Hand crank that tightens a collet through a draw tube, and spins the spindle of a bench dividing fixture. Datum: the spindle's tail face, on an axis 69.85 mm above the machine table.

- The tail face is a ring, 37.5 to 43.4 mm. The crank bears on it with up to 1.7 kN.
- The draw tube, 35.47 mm, sticks out 22 mm. It has three 4.1 mm holes, 8.5 mm back and 120° apart, for M6 dog-point screws.
- A stop ring on the spindle, bore 45 mm, slides back against the crank. Every millimetre of its travel counts.
- Bought revolving handle: 20 mm across, 56 mm long, M8 x 13 stud, 13 mm foot. It must clear the table.
- 150 N on the handle must give at least 5.9 N m; 200 N must do no harm.
- Coolant, oily hands; 3,000 a year.

Torque asks for a radius of at least 5.9 / 150 = 39 mm, and the table forbids 60 mm, where the 20 mm handle would touch. At 50 mm there is 9.85 mm under the handle and 8.85 mm under the arm. Over the table that is fingertip room only. Hard tightening could keep to the upper half of the turn, but spinning takes the hand through the lower half too, and there a finger curled round the handle would be caught against the table; it needs about 25 mm. A shorter arm can't give that: 25 mm under the arm leaves a radius of 33.85 mm, and 150 N then gives only 5.1 N m. So the fixture is clamped with the rear of its base at an edge of the table that has nothing within 25 mm below the arm's sweep, and the crank turns in the open. The handle's sleeve begins 82 mm behind the base, and still 29 mm behind it when the spindle is slid fully forward. Where a job keeps the fixture further in, a 17 mm block goes under the whole base: that leaves 25.85 mm under the arm, and puts the axis at 86.85 mm. The user does the clamping, so the designer of the fixture's nameplate is asked for the line "Crank past table edge, or 17 mm block under base".

Grey iron, sand cast, suits a hub with an arm, and makes a good thrust face on ground steel. The shape tapers 2° from the arm's front face, where the mould parts.

The hub is 55 mm across at the arm and 45 mm behind it, and 22 mm long in all, as long as the tube's end. A thrust boss, 44 mm across and 2 mm high, bears on the tail; the stop ring's 45 mm bore slides over it and gains those 2 mm.

The arm is 13 mm thick and 22 mm wide at its end. 200 N at the handle's middle, 40 mm from the middle of the arm's thickness, twists it to about 9 MPa. A raised pad seats the handle's foot, and the 15 mm of iron there keeps the 13 mm stud from coming through.

The model, in CadQuery:

```python
"""Crank."""

from math import acos, cos, radians, sin, tan
import cadquery as cq

DRAFT = 2  # degrees, on the castings
SET_SCREWS = 3
SET_D = 6
HUB_BORE = 35.5
CRANK_R, HUB_D, HUB_L, ARM_T, ARM_END_D = 50, 55, 22, 13, 22  # turns past the table's edge, or with a 17 mm block under the base
THRUST_D, THRUST_L, BOSS_D, CRANK_ROUND, PAD_D, PAD_L = 44, 2, 45, 1.5, 14, 2
STUD_D = 8
CRANK_SCREW_Z = THRUST_L + ARM_T / 2
SET_ANGLES = [360 / SET_SCREWS * n for n in range(SET_SCREWS)]


def radial(r, z, angle=0):
    """A place on a round piece, with its z pointing outward."""
    return cq.Location((0, 0, 0), (0, 0, 1), angle) * cq.Location((r, 0, z), (0, 1, 0), 90)


def crank_casting(stock=0):
    """Hub and arm with stock on the thrust side, the hub's rear end and the pad. The arm points along -x; the mould parts at its face."""
    slope, arm_z, face_z = tan(radians(DRAFT)), THRUST_L + ARM_T, -stock if stock else THRUST_L
    lean = acos((HUB_D - ARM_END_D) / 2 / CRANK_R)
    outlines = []
    for z in (face_z, arm_z):
        grow = slope * (THRUST_L - z)
        hub, end = HUB_D / 2 + grow, ARM_END_D / 2 + grow
        hub_x, hub_y = -hub * cos(lean), hub * sin(lean)
        end_x, end_y = -CRANK_R - end * cos(lean), end * sin(lean)
        outlines.append(
            cq.Workplane("XY", origin=(0, 0, z))
            .moveTo(hub_x, -hub_y)
            .threePointArc((hub, 0), (hub_x, hub_y))
            .lineTo(end_x, end_y)
            .threePointArc((-CRANK_R - end, 0), (end_x, -end_y))
            .close()
            .val()
        )
    boss_l, pad_l = HUB_L + stock - arm_z, PAD_L + stock
    boss = cq.Solid.makeCone(BOSS_D / 2, BOSS_D / 2 - slope * boss_l, boss_l, cq.Vector(0, 0, arm_z))
    pad = cq.Solid.makeCone(PAD_D / 2, PAD_D / 2 - slope * pad_l, pad_l, cq.Vector(-CRANK_R, 0, arm_z))
    return (
        cq.Workplane(obj=cq.Solid.makeLoft(outlines, True))
        .faces(">Z")
        .edges()
        .fillet(CRANK_ROUND)
        .union(cq.Workplane(obj=boss))
        .union(cq.Workplane(obj=pad))
        .edges("%CIRCLE")
        .filter(lambda e: e.IsClosed() and abs(e.Center().z - arm_z) < 1e-3)
        .fillet(CRANK_ROUND)
    )


crank = (
    crank_casting()
    .union(cq.Workplane("XY").circle(THRUST_D / 2).extrude(THRUST_L))
    .cut(cq.Workplane("XY").circle(HUB_BORE / 2).extrude(HUB_L))
    .cut(cq.Workplane("XY").center(-CRANK_R, 0).circle(STUD_D / 2).extrude(HUB_L))
)
for angle in SET_ANGLES:
    screw = cq.Workplane(cq.Plane(radial(0, CRANK_SCREW_Z, angle))).circle(SET_D / 2).extrude(HUB_D)
    crank = crank.cut(screw)

result = crank
```
